This part carries three 45 N thrusters near a lunar lander's roof and feeds them with fuel and oxidiser at 16 bar; one is needed a year. The thrusters' axes meet at the datum and point outward, up, and to the left as seen from outside. Each foot is 40 mm long, with M3 screws 16 mm either side of its axis, two sealed inlets at opposite corners of a 14 mm square, and a 3 mm keying pin at a third corner. Seen from its nozzle, with the pin at the lower right, a thruster takes fuel at the upper right and oxidiser at the lower left. Two 5 mm lines arrive from the inboard side on M8 adaptors 50 mm long. Two support arms offer flat faces 40 mm either side of the datum's centre line, with M5 screws 96 and 114 mm inboard. The two liquids ignite on contact.

Fuel and oxidiser must never meet inside the block, and that settles its layout. Each has its own inlet and 4 mm gallery, offset 7 mm to opposite sides of the middle, so 10 mm of metal lies between them. Every gallery is drilled straight from an inlet or a thruster seat, so no hole needs a plug that could leak.

The block is milled from 6061-T6. Its nose is 44 mm square, which just holds the 40 mm feet. Behind it the body widens to 80 mm to meet the arms. A 42 mm slot, open at the back, lets the adaptors reach the inlets 45 mm behind the datum and leaves 19 mm side walls for the 11 mm deep M5 threads.

Each seat has a 3.1 mm hole for the keying pin, so a thruster can't go on with its liquids changed over. The lines still can: both inlets take the same M8 adaptor, and nothing on a plain block would tell them apart. So a 5 mm high F is engraved in the top face straight over the fuel inlet, which is the upper one, and an O beside it over the oxidiser inlet. Both are 0.5 mm deep and lie inboard of the upward thruster, where they can be read from above while the lines are joined.

The model, in FreeCAD:

```python
"""Rear upper cluster."""

import math
import FreeCAD as App
import Part
from FreeCAD import Vector

X, Y, Z = Vector(1, 0, 0), Vector(0, 1, 0), Vector(0, 0, 1)
SIDES = (1, -1)
PITCH = {3: 0.5, 4: 0.7, 5: 0.8, 6: 1, 8: 1.25, 10: 1.5, 12: 1.75, 14: 1.5, 16: 1, 30: 1.5}
CLUSTER_HALF = 22
GALLERY = 7
GALLERY_D = 4
VALVE_EAR = 16
CLUSTER_BACK = 45
NOTCH_HALF = 21
KEY_PIN = (3, 3)
UPPER_CLUSTER, UPPER_SIDE, UPPER_BACK, UPPER_SCREWS = (742, 1807), 40, 608, (20, 38)
LETTER_IN, LETTER_DEPTH = 6, 0.5  # engraved letters: from the inlets' face to their middle, depth
LETTER_F = [(-1.5, -2.5), (-0.5, -2.5), (-0.5, -0.5), (1, -0.5), (1, 0.5), (-0.5, 0.5), (-0.5, 1.5), (1.5, 1.5), (1.5, 2.5), (-1.5, 2.5)]  # 5 high, in lines 1 wide


def at(point, way=Z, x=None):
    if x is None:
        turn = App.Rotation(Z, way)
    else:
        turn = App.Rotation(x, way.cross(x), way, "ZXY")
    return App.Placement(Vector(*point), turn)


def shift(x, y):
    return App.Placement(Vector(x, y, 0), App.Rotation())


def within(frame, places):
    return [frame.inverse() * p for p in places]


UPPER_HUB = at((UPPER_CLUSTER[0], 0, UPPER_CLUSTER[1]))
UPPER_HOLES = [at((UPPER_BACK + x, side * UPPER_SIDE, UPPER_CLUSTER[1]), Y * side) for side in SIDES for x in UPPER_SCREWS]


def upper_faces(hand):
    """The seats of an upper cluster's radial, roll and axial thrusters."""
    ways = [X, Y * hand, Z]
    return [at(way * CLUSTER_HALF, way, ways[(k + hand) % 3]) for k, way in enumerate(ways)]


def cluster_ports(hand, up):
    """A cluster's fuel inlet and its oxidiser inlet."""
    return [at((-CLUSTER_BACK, side * hand * GALLERY, side * up * GALLERY), X * -1) for side in SIDES]


def cut_at(shape, places, tool):
    for p in places:
        shape = shape.cut(tool.transformed(p.toMatrix()))
    return shape


def drill(shape, places, d, depth):
    """Drills blind holes into the shape. A blind hole ends in the drill's point."""
    point = d / 2 / math.tan(math.radians(59))
    tool = Part.makeCylinder(d / 2, depth + 1.5, Vector(0, 0, -depth))
    tool = tool.fuse(Part.makeCone(0, d / 2, point, Vector(0, 0, -depth - point)))
    return cut_at(shape, places, tool)


def tap(shape, places, d, depth):
    """Taps the shape. A blind thread has three pitches of drilled hole under it."""
    shape = drill(shape, places, tap_drill(d), depth + 3 * PITCH[d])
    return cut_at(shape, places, Part.makeCylinder(d / 2, depth + 1.5, Vector(0, 0, -depth)))


def tap_drill(d):
    return round(d - PITCH[d] + 0.001, 1)


def round_corners(shape, points, radius):
    """Rounds the upright edges that stand on the points."""
    edges = [e for e in shape.Edges if any(math.dist((e.CenterOfMass.x, e.CenterOfMass.y), p) < 0.05 for p in points)]
    return shape.makeFillet(radius, edges)


def prism(points, z, height):
    corners = [Vector(x, y, z) for x, y in points]
    return Part.Face(Part.makePolygon(corners + corners[:1])).extrude(Z * height)


def notch(back):
    """The room behind a cluster's inlets."""
    end = [(-CLUSTER_BACK, side * NOTCH_HALF) for side in SIDES]
    room = Part.makeBox(-CLUSTER_BACK - back + 1, 2 * NOTCH_HALF, 2 * CLUSTER_HALF, Vector(back - 1, -NOTCH_HALF, -CLUSTER_HALF))
    return round_corners(room, end, 6.5)


def thruster_seats(shape, faces, ports):
    """A pin in a thruster's foot has a hole in the seat, so that it can't go on with fuel and oxidiser changed over."""
    shape = tap(shape, ports, 8, 8)
    shape = tap(shape, [face * shift(side * VALVE_EAR, 0) for face in faces for side in SIDES], 3, 6)
    return drill(shape, [face * shift(GALLERY, -GALLERY) for face in faces], KEY_PIN[0] + 0.1, KEY_PIN[1] + 1)


def upper_galleries(shape, faces):
    """Fuel and oxidiser each have an inlet and a gallery to the three thrusters; 10 mm of metal lies between them."""
    for k, face in enumerate(faces):
        for side in SIDES:
            # the radial thruster's galleries run straight into the inlets' threads
            reach = CLUSTER_HALF + CLUSTER_BACK - 5 if k == 0 else CLUSTER_HALF - side * GALLERY
            shape = drill(shape, [face * shift(side * GALLERY, side * GALLERY)], GALLERY_D, reach)
    return shape


def engrave_inlets(shape, ports):
    """An F over the fuel inlet and an O over the oxidiser inlet, in the top face, so that the lines aren't changed over."""
    letter_f = prism(LETTER_F, 0, 2 * LETTER_DEPTH)
    letter_o = Part.makeCylinder(2.5, 2 * LETTER_DEPTH).cut(Part.makeCylinder(1.5, 2 * LETTER_DEPTH))
    for port, letter in zip(ports, (letter_f, letter_o)):
        place = at((LETTER_IN - CLUSTER_BACK, port.Base.y, CLUSTER_HALF - LETTER_DEPTH), Z, Y)
        shape = cut_at(shape, [place], letter)
    return shape


hand = -1

back = UPPER_BACK - UPPER_CLUSTER[0]
half = [(CLUSTER_HALF, CLUSTER_HALF), (-32, CLUSTER_HALF), (-32, UPPER_SIDE), (back, UPPER_SIDE)]
plan = half + [(x, -y) for x, y in half[::-1]]
part = round_corners(prism(plan, -CLUSTER_HALF, 2 * CLUSTER_HALF), [plan[1], plan[-2]], 9)
part = part.cut(notch(back))
part = thruster_seats(part, upper_faces(hand), cluster_ports(hand, 1))
part = upper_galleries(part, upper_faces(hand))
part = tap(part, within(UPPER_HUB, UPPER_HOLES), 5, 11)
part = engrave_inlets(part, cluster_ports(hand, 1))

result = part
Part.show(result)
```
